This arm carries the left end of a floor grinder's head, ahead of the frame. X is measured outward from the machine's middle, y rearward from the head's axis, z from the floor.

It laps the frame side's outer face at x 212 and is welded to it, located on 8 mm pins at (y 440, z 358) and (440, 490). The head's 25 mm pivot pin sits at (0, 385), its flange on a face at x 256 with M8 screws 26 mm fore and aft. The head's bush reaches x 247. Also in that face: M12 tilt stop at (70, 385), M10 strut pin at (262, 362), M6 guard screws at (-25, 478) and (75, 495). A cross plate at the nose bolts to a face at y -324, M8 at (x 100, z 426) and (86, 381). A lamp with a 56 mm pot magnet must hold on the front part.

Half the head, 1.1 kN, hangs on the pivot when the machine is tipped. Add a front lifting point for 2.5 kN. We build 150 a year.

The arm has to step out from x 212 to clear the bush, run forward past the head and turn in to the nose. One laser-cut strip of 8 mm S355 with four bends does that without a weld. Steel also holds the lamp's magnet.

The step lies between y 395 and 305 and puts the inner face at x 248, 1 mm outside the bush. At y -100 the strip turns inward to the nose.

It is 225 mm high at the rear, where the moment is greatest, and 88 mm at the nose. With 2.5 kN on the 32 mm eye at y 190, the section at y 395 sees 2,500 × 205 / 67,500 = 8 MPa in bending. The eye's plate stands 36 mm outside the lap, and that twist adds at most 3 × 2,500 × 36 / (225 × 8²) = 19 MPa of shear: an equivalent stress of about 33 MPa, against a yield of 355 MPa. The thickness serves the threads cut straight into the plate.

The pin holes are 8.03 mm, to slip over the frame's pins. The pivot hole is reamed in line with its opposite after welding, because welding would move it.

CAD program (OpenSCAD, mm):

```openscad
// Left arm, as seen from the front. The program's x runs to the right from there, so this arm lies at negative x.

$fn = 96;
eps = 0.01;

DOWEL_D = 8;
DOWEL_SLIP = DOWEL_D + 0.03;
PIVOT_Z = 385;
TILT_STOP_Y = 70;
INNER = 204;
PLATE_T = 8;
BEND_R = 18;
OUTER = INNER + PLATE_T;
ARM_X = 256;
NOSE_X = 127;
NOSE_Y = -330;
NOSE_T = 6;
NOSE_Z0 = 359;
NOSE_Z1 = 447;
KNEE_Y = -100;
ARM_Z0 = 335;
ARM_STEPS = [[188, 480], [180, 467], [128, 461], [110, 474], [90, 470], [94, 455]];  // in the upper edge: from the nose, and high
EYE_D = 32;
FRONT_EYE = [190, 500];
ARM_PINS = [[440, 358], [440, 490]];
STRUT_FOOT = [262, 362];
PIN_D = 25;

front = NOSE_Y + NOSE_T;
lap = OUTER + PLATE_T;

// corners of the outer face in plan, each with its lower and upper z
stations = [
    [-lap, 490, ARM_Z0, 470],
    [-lap, 395, ARM_Z0, 560],
    [-ARM_X, 305, ARM_Z0, 560],
    [-ARM_X, KNEE_Y, ARM_Z0, 486],
    [-NOSE_X, front, NOSE_Z0, NOSE_Z1],
    [-62, front, NOSE_Z0, NOSE_Z1]
];
last = len(stations) - 1;
SLANT = 3;  // the facet from the knee to the nose

// Facet i runs from station i to the next, with the metal on its left.
function span(i) = [stations[i + 1].x - stations[i].x, stations[i + 1].y - stations[i].y];
function run(i) = norm(span(i));
function heading(i) = atan2(span(i).y, span(i).x);

// Bend i is at station i; the radius is that of the outer face, negative if its centre is outside.
function turn(i) = heading(i) - heading(i - 1);
function radius(i) = turn(i) > 0 ? BEND_R + PLATE_T : -BEND_R;
function back(i) = i == 0 || i == last ? 0 : radius(i) * tan(turn(i) / 2);

// A facet's corners: along it, and high
function facet(i) = concat(
    [[0, stations[i].z], [0, stations[i][3]]],
    i == SLANT ? [for (s = ARM_STEPS) [run(i) - s.x, s.y]] : [],
    [[run(i), stations[i + 1][3]], [run(i), stations[i + 1].z]]
);
function height(p, q, x) = p.y + (q.y - p.y) * (x - p.x) / (q.x - p.x);

// One face of a bend in plan, with a short straight lead at both ends
function arc(i, r, steps = 16) = let (c = radius(i), a = turn(i)) concat(
    [[-eps, c - r]],
    [for (k = [0:steps]) [r * sin(a * k / steps), c - r * cos(a * k / steps)]],
    [[r * sin(a) + eps * cos(a), c - r * cos(a) + eps * sin(a)]]
);

module plate(i) {
    translate([stations[i].x, stations[i].y, 0])
        rotate([90, 0, heading(i)])
            translate([0, 0, -PLATE_T])
                linear_extrude(PLATE_T)
                    difference() {
                        intersection() {
                            polygon(facet(i));
                            translate([back(i), 0])
                                square([run(i) - back(i) - back(i + 1), 600]);
                        }
                        if (i == SLANT)
                            slant_window();
                    }
}

module slant_window() {
    translate([run(SLANT), 0])
        mirror([1, 0])
            offset(r = 4)
                offset(delta = -4)
                    polygon([[142, 366], [214, 358], [214, 402], [150, 382]]);
}

// A bend is as high as both of its facets are where they meet it.
module bend(i) {
    a = facet(i - 1);
    b = facet(i);
    m = len(a);
    n = len(b);
    xa = run(i - 1) - back(i);
    xb = back(i);
    z0 = max(height(a[0], a[m - 1], xa), height(b[0], b[n - 1], xb));
    z1 = min(height(a[m - 3], a[m - 2], xa), height(b[1], b[2], xb));
    outer = arc(i, radius(i));
    inner = arc(i, radius(i) - PLATE_T);
    translate([stations[i].x, stations[i].y, z0])
        rotate([0, 0, heading(i - 1)])
            translate([-back(i), 0, 0])
                linear_extrude(z1 - z0)
                    polygon(concat(outer, [for (k = [len(inner) - 1:-1:0]) inner[k]]));
}

// Holes along x through a plate whose outer face is at -x; places are (y, z).
module side_holes(places, d, x = ARM_X) {
    for (p = places)
        translate([-x - eps, p.x, p.y])
            rotate([0, 90, 0])
                cylinder(d = d, h = PLATE_T + 2 * eps);
}

module nose_holes(places, d) {
    for (p = places)
        translate([-p.x, front + PLATE_T + eps, p.y])
            rotate([90, 0, 0])
                cylinder(d = d, h = PLATE_T + 2 * eps);
}

difference() {
    union() {
        for (i = [0:last - 1])
            plate(i);
        for (i = [1:last - 1])
            bend(i);
    }
    side_holes([[0, PIVOT_Z]], PIN_D);
    side_holes([for (s = [-1, 1]) [s * 26, PIVOT_Z]], 8);  // pin screws
    side_holes([STRUT_FOOT], 10);
    side_holes([FRONT_EYE], EYE_D);
    side_holes(ARM_PINS, DOWEL_SLIP, lap);
    side_holes([[TILT_STOP_Y, PIVOT_Z]], 12);
    side_holes([[-25, 478], [75, 495]], 6);  // guard screws
    nose_holes([[100, 426], [86, 381]], 8);  // nose screws
}
```
